An upright air tank needs its two ends closed, and there is money for one large forming tool. The tank works at 11 bar and is water tested at 16.5.

- Body: a steel tube, 450 mm outside and 444 mm inside, possibly a little oval. The joint is welded from outside only, because nobody can reach in. The outsides should be flush.
- Centre of each end: a threaded socket with a 50 mm spigot.
- Lower end: three legs are welded on, bearing between 105 and 155 mm from the axis, with 860 N each. They want one constant curvature there.

Water collects in the lower end and must run to the centre. Stay within 160 mm beyond the body's end. Quantity: 6,000 a year.

One shape has to serve both ends, so the head is a symmetrical dish in P265GH pressure vessel steel, drawn from a laser-cut disc in one stroke and pierced 50.6 mm for the socket. A flat end would need about 19 mm of plate and would not drain.

The crown radius is 400 mm and reaches 181 mm from the axis, so all three legs land on it and clear the 80 mm knuckle. The wall is 4 mm, since drawing thins it and the legs bear on it. Crown stress is 1.1 x 398 / 8 = 55 MPa.

A roller then steps the rim inward to make a lip 443.4 mm across. It enters the body by about 13 mm, centres the head and backs the weld, which fills a groove nearly 10 mm wide. The lip's end turns in by 25 degrees, giving 1.6 mm of play a side to find an oval bore. The height is 134 mm.

The model, in OpenSCAD:

```openscad
// Head. The dome points up and the shell's end lies at z = 0.

$fn = 240;
eps = 1;

RADIUS = 225;
WALL = 3;  // 2 for the pressure and 1 against rust
SPIGOT_PLAY = 0.6;  // of each socket in its hole
HEAD_WALL = 4;  // thicker than the shell, since drawing thins it and the legs bear on it
CROWN_R = 400;
KNUCKLE_R = 80;
SKIRT = 10;  // knuckle to the girth weld
STEP_R = 12;  // in the middle of the wall
LIP = 5;
LIP_PLAY = 0.3;
LEAD_IN = 25;  // degrees by which the lip's end turns inward, so that it enters an oval shell
STEP_ANGLE = acos(1 - (WALL + LIP_PLAY) / 2 / STEP_R);
GROOVE = 2 * STEP_R * sin(STEP_ANGLE) - sqrt(LIP_PLAY * (2 * STEP_R - HEAD_WALL - LIP_PLAY));
KNUCKLE_ANGLE = asin((RADIUS - KNUCKLE_R) / (CROWN_R - KNUCKLE_R));
DISH = CROWN_R - (CROWN_R - KNUCKLE_R) * cos(KNUCKLE_ANGLE);
HEAD_HEIGHT = GROOVE + SKIRT + DISH;
CROWN_SPIGOT_D = 50;  // the crown's socket is also a sight hole
CROWN_HOLE = CROWN_SPIGOT_D + SPIGOT_PLAY;

ARC_STEP = 1.5;  // degrees

// Points from angle a to angle b; first = 1 leaves out the point at a.
function arc(centre, r, a, b, first = 0) =
    let (n = ceil(abs(b - a) / ARC_STEP))
    [for (i = [first:n]) centre + r * [cos(a + (b - a) * i / n), sin(a + (b - a) * i / n)]];

function reversed(points) = [for (i = [len(points) - 1:-1:0]) points[i]];

// The wall's line from the crown to the lip's end, at a distance outward from the wall's middle.
function wall_line(out) =
    let (
        middle = RADIUS - HEAD_WALL / 2,
        step = [middle - STEP_R, GROOVE],
        lip = [step[0] - WALL - LIP_PLAY, GROOVE - 2 * STEP_R * sin(STEP_ANGLE) - LIP]
    )
    concat(
        arc([0, HEAD_HEIGHT - CROWN_R], CROWN_R - HEAD_WALL / 2 + out, 90, 90 - KNUCKLE_ANGLE),
        arc([RADIUS - KNUCKLE_R, HEAD_HEIGHT - DISH], KNUCKLE_R - HEAD_WALL / 2 + out,
            90 - KNUCKLE_ANGLE, 0, first = 1),
        arc(step, STEP_R + out, 0, -STEP_ANGLE),
        arc(step + 2 * STEP_R * [cos(STEP_ANGLE), -sin(STEP_ANGLE)], STEP_R - out,
            180 - STEP_ANGLE, 180, first = 1),
        arc(lip, STEP_R + out, 0, -LEAD_IN)
    );

module head() {
    rotate_extrude()
        difference() {
            polygon(concat(wall_line(HEAD_WALL / 2), reversed(wall_line(-HEAD_WALL / 2))));
            translate([-eps, 0])
                square([CROWN_HOLE / 2 + eps, 2 * HEAD_HEIGHT]);
        }
}

head();
```
